- The upper wall of a hollow welded arm that holds one end of a turning fixture frame and hides its motor and gearbox.
- Datum: the frame's axis, on the arm's centreline. It fits between side plates 265 mm apart, from the root flange at -660 mm to the end plate at +170. A 45° corner plate cuts off one front corner, from +130.
- Two covers, 200 x 120 mm, lie on it, centred at -465 and -35, each with four M5 screws on 176 x 96 mm. Hands reach the motor's plugs and the gearbox there.
- An M10 eye, 50 mm from the arm's outer end (+180), lifts the bare arm, 100 kg.
- Arm load: 6 kN down at the axis, and 7.5 kN m about it in a brake stop. The side plates are 330 x 10 mm.
- Spatter and dust; 120 a year.

The wall has to close the box and still let hands in. Bending can be left to the sides: 6 kN x 0.66 m + 7.5 kN m = 11.5 kN m on two 330 x 10 plates alone is 32 MPa at the root. So this plate can be 10 mm S235, like the rest of the arm, and can be opened up.

It is laser-cut to the inside of the box, 830 x 265 mm, with its front corner cut to follow the corner plate. The two windows are 160 x 76 mm. That passes a hand, leaves the cover a 20 mm lap at the ends and 22 mm at the sides, and keeps 189 of the 265 mm width to tie the side plates together. Their corners have a 15 mm radius, so that no crack starts there.

Ten millimetres also gives the M5 screws two diameters of thread, and the M10 eyes one, enough for the 0.7 kN that a sling's leg puts on either; such an eye may take 1.7 kN at 45°. All the threads are cut in a jig after welding, when the plate has stopped moving.

The eye at the outer end can't lift the arm safely by itself. The bare arm's centre of mass lies near -280 mm, about 0.4 m behind that eye, so on it alone the arm tips until it pulls some 70° off the eye's axis, and a lifting eye may take 45° at most. So the plate has a second M10 thread on the centreline at -610 mm, 50 mm from the root flange and clear of the cover, and the arm is always lifted by both eyes. On two sling legs of 0.6 m it hangs within 4° of level, and the legs stay within 42° of upright; they must not be shorter.

The part in build123d (millimetres):

```python
"""Drive arm top."""

import math
from typing import NamedTuple
from build123d import *

PITCH = {3: 0.5, 4: 0.7, 5: 0.8, 6: 1, 8: 1.25, 10: 1.5, 12: 1.75, 16: 2, 24: 3}
FINE = 1  # pitch of the grease ports and the switches
CLEARANCE = {3: 3.4, 4: 4.5, 5: 5.5, 6: 6.6, 8: 9, 10: 11, 12: 13.5, 16: 17.5}
COUNTERBORE = {6: 11, 8: 15, 10: 18, 12: 20, 16: 26}
SUNK = 0.5  # a sunk head lies this far under the face
MILLED_FIT = 0.15  # play of a spigot, off its diameter, where bore or spigot is circled with an end mill
LEAD = 0.5  # lead-in chamfer of bores
WALL = 10  # plate of pedestal, beam and arms
SHIM_T = 3  # fitted shims and insulating plates
COVER_SCREW = 5
UP = (Align.CENTER, Align.CENTER, Align.MIN)


class Holes(NamedTuple):
    """Like holes along z, from z = face to z = to. kind: drill, tap, ream or sunk (for a cap screw's head). A covered hole is reamed through another piece, so it has no lead-in; a broken one has its mouth chamfered for the hand."""
    kind: str
    places: list
    size: float
    face: float
    to: float = 0
    blind: bool = False
    fine: bool = False
    covered: bool = False
    broken: bool = False

    @property
    def pitch(self):
        return FINE if self.fine else PITCH[self.size]

    @property
    def way(self):
        return 1 if self.to > self.face else -1

    @property
    def depth(self):
        return abs(self.to - self.face)


def polar(r, angle, centre=(0, 0)):
    return (centre[0] + r * math.cos(math.radians(angle)), centre[1] + r * math.sin(math.radians(angle)))


def bolt_circle(d, count, start=0, centre=(0, 0)):
    return [polar(d / 2, start + k * 360 / count, centre) for k in range(count)]


def row(count, pitch):
    return [(k - (count - 1) / 2) * pitch for k in range(count)]


def grid(xs, ys, centre=(0, 0)):
    return [(centre[0] + x, centre[1] + y) for x in xs for y in ys]


def rim_of(w, h, inset, across, high, centre=(0, 0)):
    """Screws round the edge of a w x h cover."""
    xs, ys = row(across, (w - 2 * inset) / (across - 1)), row(high, (h - 2 * inset) / (high - 1))
    return grid(xs, (ys[0], ys[-1]), centre) + grid((xs[0], xs[-1]), ys[1:-1], centre)


BEAM_END_W = 300


class Arm(NamedTuple):
    out: int  # the way from its inner face to its outer face, along y
    inner: float
    width: float
    depth: float
    tip: float
    corner: float
    root: float  # middle of its root flange
    flange: float
    bolt_pitch: float
    window: tuple  # in flange and diaphragm
    seat: tuple  # bore, spigot and collar of its seat ring
    seat_bolts: list
    tip_holes: list

    def y(self, across):
        return self.out * (self.inner + across)

    @property
    def middle(self):
        return self.y(self.width / 2)

    @property
    def hatch_x(self):
        return self.tip - self.corner - 8 - HATCH[0] / 2

    @property
    def bolts(self):
        return grid(row(5, self.bolt_pitch), row(2, ROOT_BOLT_ROWS))

    @property
    def dowels(self):
        return grid(row(2, 3 * self.bolt_pitch), [ROOT_BOLT_ROWS / 2])


AXIS_X = 850
REDUCER_PILOT = 220
PAD_T = 17
ROOT_FLANGE_T = 20
ROOT_BOLT_ROWS = 366
ROOT_X = BEAM_END_W / 2 + PAD_T + SHIM_T + ROOT_FLANGE_T
DRIVE_ARM = Arm(-1, 1155, 285, 330, 1030, 50, -1310, 320, 68, (200, 250), (REDUCER_PILOT + MILLED_FIT, 278, 290), bolt_circle(250, 16, 11.25), [(-76, -110), (70, 110)])
ARM_EYE_INSET = 50  # of the two M10 eyes, from the arm's outer end and from its root flange; the bare arm is lifted by both
ARM_COVER = (200, 120)
ARM_COVER_X = (385, 815)
ARM_WINDOW = (160, 76)
ARM_COVER_SCREWS = rim_of(*ARM_COVER, 12, 2, 2)
HATCH = (320, 270)
WINDOW_R = 15


def arm_top_holes(arm):
    return [Holes("tap", [(at - AXIS_X + x, y) for at in ARM_COVER_X for x, y in ARM_COVER_SCREWS], COVER_SCREW, WALL),
            Holes("tap", [(arm.tip - ARM_EYE_INSET - AXIS_X, 0), (ROOT_X + ARM_EYE_INSET - AXIS_X, 0)], 10, WALL)]


def bore(places, d, face, to):
    with Locations(*[(x, y, min(face, to)) for x, y in places]):
        Cylinder(d / 2, abs(to - face), align=UP, mode=Mode.SUBTRACT)


def lead_in(places, d, face, way=-1):
    with Locations(*[Pos(x, y, face) * Rot(0 if way > 0 else 180, 0, 0) for x, y in places]):
        Cone(d / 2 + LEAD, d / 2, LEAD, align=UP, mode=Mode.SUBTRACT)


def drill(*table):
    for h in table:
        bore(h.places, CLEARANCE[h.size] if h.kind == "sunk" else h.size, h.face, h.to)
        if h.kind == "sunk":
            bore(h.places, COUNTERBORE[h.size], h.face, h.face + h.way * (h.size + SUNK))
        if h.kind == "tap" and h.blind:
            bore(h.places, h.size - h.pitch, h.to, h.to + h.way * 2 * h.pitch)
        if h.broken or h.kind == "ream" and not h.covered:
            lead_in(h.places, COUNTERBORE[h.size] if h.kind == "sunk" else h.size, h.face, h.way)


def outline(points, plane=Plane.XY):
    with BuildSketch(plane) as sketch:
        with BuildLine():
            Polyline(*points, close=True)
        make_face()
    return sketch.sketch


def arm_plan(arm):
    root, tip, half, bevel = ROOT_X - AXIS_X, arm.tip - AXIS_X, arm.width / 2, WALL * math.sqrt(2)
    return [(x, arm.out * y) for x, y in [(root, WALL - half), (tip - WALL, WALL - half), (tip - WALL, half - arm.corner), (tip - bevel, half - arm.corner),
                                          (tip - arm.corner, half - bevel), (tip - arm.corner, half - WALL), (root, half - WALL)]]


arm = DRIVE_ARM

with BuildPart() as plate:
    extrude(outline(arm_plan(arm)), WALL, dir=(0, 0, 1))
    with BuildSketch():
        with Locations(*[(x - AXIS_X, 0) for x in ARM_COVER_X]):
            RectangleRounded(*ARM_WINDOW, WINDOW_R)
    extrude(amount=WALL, mode=Mode.SUBTRACT)
    drill(*arm_top_holes(arm))

result = plate.part
```
